This is the operating face of a servo drive for a cabinet, IP20. It carries a display board and lets the connectors through. Origin: outer corner; x across, y along; all in mm.

- Display window, 42 x 14, at (38, 30); five key stems, 3.5 across, at y 45, pitch 8.5 about x 38
- Board posts, for 4.2 holes: x 13 and 63, y 23.5 and 47.5
- Power headers, 12 wide, at x 59.4: lengths 38.1, 38.1 and 30.5 at y 81, 127 and 169
- Signal sockets, 12.5 wide, at x 21.65: lengths 30.8, 53 and 30.8 at y 76.5, 123 and 169.5

The lower cover's walls stand outside x 0, y 0 and y 198, and end 10 below this face. M3 screws, with serrated washers that bite through the cover's coat, come through them 16 below it: at y 30 and 168 on the side, at x 30 on the far end. At x 77 stands the heat sink, with a ledge 2.5 wide and 1.3 below the face, from y 3 to y 195. This face must be earthed; the cover is. 500 a year.

Many openings and three straight edges suit laser-cut sheet, so I use 1 mm DC01, folded and powder coated in grey. No tool is needed, and an opening can move if a connector changes.

The face ends at x 76.5, 0.5 mm short of the heat sink. Its free edge lies over the ledge with 0.3 mm below it, so a pressed key can't bend it far.

The other three edges fold down inside the cover. With a flange right at y 0 they would have no play there: the part would be 198 mm long between walls 198 mm apart, and four coats of about 0.08 mm take another 0.3 mm. So the flange at that end stands at y 0.6. The part is 197.4 mm long, which leaves 0.3 mm for errors of the folds. Side and far flanges are 22 mm deep. They lap the cover's walls by 12 mm and have three 4.2 mm holes for clinch nuts, so the screws go in from outside. The nuts are pressed into bare steel before coating and their threads are masked, so that the screws and their washers earth the face to the cover. The flange at y 0.6 is 14 mm deep and only laps.

Header openings are 1.5 mm larger than the headers, to take up errors of board and folds. Key holes are 5 mm. Four more 4.2 mm holes take pressed-in standoffs for the display board. At the brief's y 23.5, two of them would be too near the window: their centres would lie 3.8 mm from its opening, and such standoffs need about 6 mm, or the edge bulges and they hold poorly. So I put these two at y 17, which is 6.9 mm from the opening. This departs from the brief, and two neighbours must follow. I ask the display board's designer to move the board's two holes by the same 6.5 mm, to y 17. The keypad foil hides the standoffs' ends but starts at y 20, so I ask its designer to let it start at y 13.5.

The part in FreeCAD (millimetres):

```python
"""Grey panel. x and y are the brief's; the outer face looks up and lies at z = 172, the drive's height."""

import math

import FreeCAD as App
import Part
from FreeCAD import Vector

EDGE = 0.5  # corner radius of the openings
DRIVE_D = 198
DRIVE_H = 172
WALL_X = 77
SHEET, BEND_R = 1, 1
PANEL_PLAY = 0.6  # between the cover's wall at y 0 and the flange there, for four coats and errors of the folds
PANEL_GAP, PANEL_FRONT, PANEL_SKIRT = 0.5, 14, 22
PANEL_SCREW_Z, PANEL_SCREWS_Y, PANEL_SCREW_X, CLINCH_HOLE = 156, (30, 168), 30, 4.2
KEYPAD_AT = (38, 35.5)
DISPLAY_Y = 30
WINDOW = (42, 14)
KEYS = 5
KEY_Y = 45
KEY_PITCH = 8.5
KEY_HOLE = 4.5
DISPLAY_POSTS = [(x, y) for x in (13, 63) for y in (17, 47.5)]  # at y 17 they keep 6.9 from the window's opening
BOARD_T = 1.6
SHORT_STUD = 10
LONG_STUD = 50
POWER_X = WALL_X - SHORT_STUD  # the power headers' board, its side toward the heat sink
CONTROL_X = POWER_X - BOARD_T - LONG_STUD
HEADER_PITCH = 7.62
HEADER_H = 12
MAINS_HEADER, LARGE_HEADER, SMALL_HEADER = (81, 5, 3), (127, 5, 4), (169, 4, 1)  # y, poles, and the pole with the coding rib: no plug enters another's header
DSUB_H = 12.5
DSUBS = ((76.5, 30.8), (123, 53), (169.5, 30.8))  # y, flange length: DE-9, DB-25, DE-9


def panel_screws():
    """Points on the lower cover's outside, each with the direction looking out."""
    return [*[(Vector(-SHEET, y, PANEL_SCREW_Z), Vector(-1, 0, 0)) for y in PANEL_SCREWS_Y], (Vector(PANEL_SCREW_X, DRIVE_D + SHEET, PANEL_SCREW_Z), Vector(0, 1, 0))]


def header_length(poles):
    return poles * HEADER_PITCH


def key_places():
    return [(KEYPAD_AT[0] + (k - (KEYS - 1) / 2) * KEY_PITCH, KEY_Y) for k in range(KEYS)]


def rounded_opening(x, y, width, length):
    """A block through the sheet, centred on x and y, with rounded upright edges."""
    block = Part.makeBox(width, length, 3 * SHEET, Vector(x - width / 2, y - length / 2, DRIVE_H - 2 * SHEET))
    upright = [e for e in block.Edges if abs(e.Vertexes[0].Z - e.Vertexes[1].Z) > SHEET]
    return block.makeFillet(EDGE, upright)


def round_opening(x, y, radius):
    return Part.makeCylinder(radius, 3 * SHEET, Vector(x, y, DRIVE_H - 2 * SHEET))


def panel_openings():
    openings = []
    for y, poles, _ in (MAINS_HEADER, LARGE_HEADER, SMALL_HEADER):
        openings.append(rounded_opening(POWER_X - BOARD_T - HEADER_H / 2, y, HEADER_H + 1.5, header_length(poles) + 1.5))
    for y, length in DSUBS:
        openings.append(rounded_opening(CONTROL_X + DSUB_H / 2, y, DSUB_H + 3, length + 1.5))
    openings.append(rounded_opening(KEYPAD_AT[0], DISPLAY_Y, WINDOW[0] + 0.4, WINDOW[1] + 0.4))
    for x, y in key_places():
        openings.append(round_opening(x, y, KEY_HOLE / 2 + 0.25))
    for x, y in DISPLAY_POSTS:
        openings.append(round_opening(x, y, CLINCH_HOLE / 2))
    return openings


def flange_section(depth):
    """A flange hanging from a sheet's edge at x = 0, with its bend; the sheet's top is y = 0."""
    bend = BEND_R + SHEET
    c = math.sqrt(0.5)
    outer = Part.Arc(Vector(0, -bend, 0), Vector(bend - bend * c, -bend + bend * c, 0), Vector(bend, 0, 0))
    inner = Part.Arc(Vector(bend, -SHEET, 0), Vector(bend - BEND_R * c, -bend + BEND_R * c, 0), Vector(SHEET, -bend, 0))
    outline = [
        outer,
        Part.LineSegment(Vector(bend, 0, 0), Vector(bend, -SHEET, 0)),
        inner,
        Part.LineSegment(Vector(SHEET, -bend, 0), Vector(SHEET, -depth, 0)),
        Part.LineSegment(Vector(SHEET, -depth, 0), Vector(0, -depth, 0)),
        Part.LineSegment(Vector(0, -depth, 0), Vector(0, -bend, 0)),
    ]
    return Part.Face(Part.Wire([g.toShape() for g in outline]))


bend, right = BEND_R + SHEET, WALL_X - PANEL_GAP
panel = Part.makeBox(right - bend, DRIVE_D - PANEL_PLAY - 2 * bend, SHEET, Vector(bend, PANEL_PLAY + bend, DRIVE_H - SHEET))
panel = panel.cut(panel_openings())

flanges = []
for origin, inward, along, depth, length in (
        (Vector(bend, PANEL_PLAY, DRIVE_H), Vector(0, 1, 0), Vector(1, 0, 0), PANEL_FRONT, right - bend),
        (Vector(right, DRIVE_D, DRIVE_H), Vector(0, -1, 0), Vector(-1, 0, 0), PANEL_SKIRT, right - bend),
        (Vector(0, DRIVE_D - bend, DRIVE_H), Vector(1, 0, 0), Vector(0, -1, 0), PANEL_SKIRT, DRIVE_D - PANEL_PLAY - 2 * bend)):
    flange = flange_section(depth).extrude(Vector(0, 0, length))
    flange.Placement = App.Placement(origin, App.Rotation(inward, Vector(0, 0, 1), along))
    flanges.append(flange)
panel = panel.multiFuse(flanges).removeSplitter()

panel = panel.cut([Part.makeCylinder(CLINCH_HOLE / 2, 3 * SHEET, point, -out) for point, out in panel_screws()])

result = panel
Part.show(result)
```
